Please design the frame that ties a flooded swimming robot together behind its front bulkhead. We need 60 a year.

Datum: body axis, y across, z up, x aft from the frame's front face.
- Shell inside: a flattened hexagon 206.8 wide, roof and belly at 22.5°, apexes at z ±69.3 before a 58.4 radius; side corners 8.4 radius.
- Tube, Ø90 as cast, on the axis.
- Flanged bushes at y ±71, z 0: 12 outside, 7 long, with a flange 18 × 1 whose rear face is at x -2. Each carries up to 120 N.
- Turning hubs, Ø8, at y ±93, z -12.
- Rails 10 wide at y ±47, top face at z -38, each held by a 2.9 tapping screw from below at x 2.
- A Ø9 key passes at y -53, z 16, and an M4 bolt at y 0, z -54.5.

It is always wet with pool water.

The frame has to place many small interfaces across a 207 mm section, and water must pass it. I use sintered PA12, printed standing so that it doesn't curl.

It is a 4 mm plate cut down to a 4 mm rim, a ring round the tube, and spokes and pads that reach the loads. The rim clears the shell by 0.3 mm. The opening is 91.2 mm, because the tube's outside is as cast.

A 4 mm plate is too short for a bush, so an 18 mm boss runs forward to x -2 and gives a 6 mm seat, reamed to 12. At 120 N the seat sees 120 / (12 × 6) = 1.7 MPa. The hubs turn in 8.3 mm holes.

Each rail sits in a 10.3 mm notch. Above it a 7.5 mm high boss gives the tapping screw its thread, with the 2.3 mm pilot right through. The key passes through the open space just outside the ring, and the bolt has a 4.5 mm hole.

CAD program (build123d, mm):

```python
"""Ring bulkhead."""

from functools import cache
from math import cos, radians, tan
from build123d import *

PLAY = 0.3
HALF_WIDTH, RIDGE_Z, ROOF_ANGLE, RIDGE_R, CORNER_R, WALL = 105, 71, 22.5, 60, 10, 1.6
SEAM_Z = -12
LARGE_PILOT = 2.3
PIVOT_Y = 93
PIVOT_Z = SEAM_Z
RAY_HUB_D = 8
SHAFT_Y = 71
BUSH_OD = 12
BUSH_L = 7
BUSH_FLANGE_D = 18
BUSH_FLANGE_T = 1
BULKHEAD_T = 4
FRAME_INSET = WALL + PLAY
RAIL_Y = 47
RAIL_Z = -38
RAIL_W = 10
RAIL_BOSS_H = 7.5
TUBE_PLAY = 1.2  # round the dry tube, whose outside is as cast
BALLAST_BOLT_Z = -54.5
TUBE_OD = 90
KEY_Y = -53
KEY_Z = 16
KEY_D = 9
SUB = Mode.SUBTRACT
LOW, HIGH = (Align.CENTER, Align.CENTER, Align.MIN), (Align.CENTER, Align.CENTER, Align.MAX)
RING_BUSH_AT = BULKHEAD_T - BUSH_L + BUSH_FLANGE_T


def boss(d, start, end, mode=Mode.ADD):
    """A cylinder from point to point."""
    way = Vector(end) - Vector(start)
    with Locations(Plane(origin=start, z_dir=way)):
        Cylinder(d / 2, way.length, align=LOW, mode=mode)


def hole(d, start, end, lead=0):
    """A hole from point to point, with a lead-in chamfer at its start."""
    boss(d, start, end, SUB)
    if lead:
        with Locations(Plane(origin=start, z_dir=Vector(end) - Vector(start))):
            Cone(d / 2 + lead, d / 2, lead, align=LOW, mode=SUB)


@cache
def hull(inset=0):
    """The body's section (y, z), a flattened hexagon, that far inside the skin."""
    half, ridge = HALF_WIDTH - inset, RIDGE_Z - inset / cos(radians(ROOF_ANGLE))
    corner = ridge - half * tan(radians(ROOF_ANGLE))
    with BuildSketch() as section:
        Polygon((half, -corner), (half, corner), (0, ridge), (-half, corner), (-half, -corner), (0, -ridge), align=None)
        fillet([v for v in section.vertices() if abs(v.X) < 1], RIDGE_R - inset)
        fillet([v for v in section.vertices() if abs(v.X) > half - 1], CORNER_R - inset)
    return section.sketch


def across(x):
    return Plane.YZ.offset(x)


def on_both_sides(y, z):
    return Locations((0, -y, z), (0, y, z))


@cache
def bulkhead_web(opening):
    """A rim inside the shell, a ring round the opening, a pad for each fin drive, and spokes."""
    with BuildSketch() as web:
        Circle(TUBE_OD / 2 + 5)
        Rectangle(2 * HALF_WIDTH, 8)
        Rectangle(12, 2 * RIDGE_Z)
        with Locations((-PIVOT_Y - 2, PIVOT_Z + 2), (PIVOT_Y + 2, PIVOT_Z + 2)):
            Rectangle(15, 19)
        with Locations((-RAIL_Y, RAIL_Z - 3), (RAIL_Y, RAIL_Z - 3)):
            Rectangle(RAIL_W + 8, 20)
        add(hull(FRAME_INSET + 2), mode=Mode.INTERSECT)
        add(hull(FRAME_INSET) - hull(FRAME_INSET + 4))
        Circle(opening / 2, mode=SUB)
    return web.sketch


def rail_seats(x):
    """A boss with a through hole, and a notch, for each keel rail."""
    with Locations((x, -RAIL_Y, RAIL_Z), (x, RAIL_Y, RAIL_Z)):
        Box(7, 8, RAIL_BOSS_H, align=LOW)
        Box(10, RAIL_W + PLAY, 20, align=HIGH, mode=SUB)
        hole(LARGE_PILOT, (0, 0, 0), (0, 0, RAIL_BOSS_H), 0.3)


with BuildPart() as bulkhead:
    with BuildSketch(across(0)):
        add(bulkhead_web(TUBE_OD + TUBE_PLAY))
        with Locations((KEY_Y, KEY_Z)):
            Circle(KEY_D / 2 + 0.6, mode=SUB)
        with Locations((0, BALLAST_BOLT_Z)):
            Circle(4.5 / 2, mode=SUB)
    extrude(amount=BULKHEAD_T)
    with on_both_sides(SHAFT_Y, 0):
        boss(BUSH_FLANGE_D, (RING_BUSH_AT, 0, 0), (BULKHEAD_T, 0, 0))
        hole(BUSH_OD, (RING_BUSH_AT, 0, 0), (BULKHEAD_T, 0, 0), 0.4)
    with on_both_sides(PIVOT_Y, PIVOT_Z):
        hole(RAY_HUB_D + PLAY, (0, 0, 0), (BULKHEAD_T, 0, 0), 0.4)
    rail_seats(BULKHEAD_T / 2)

result = bulkhead.part
```
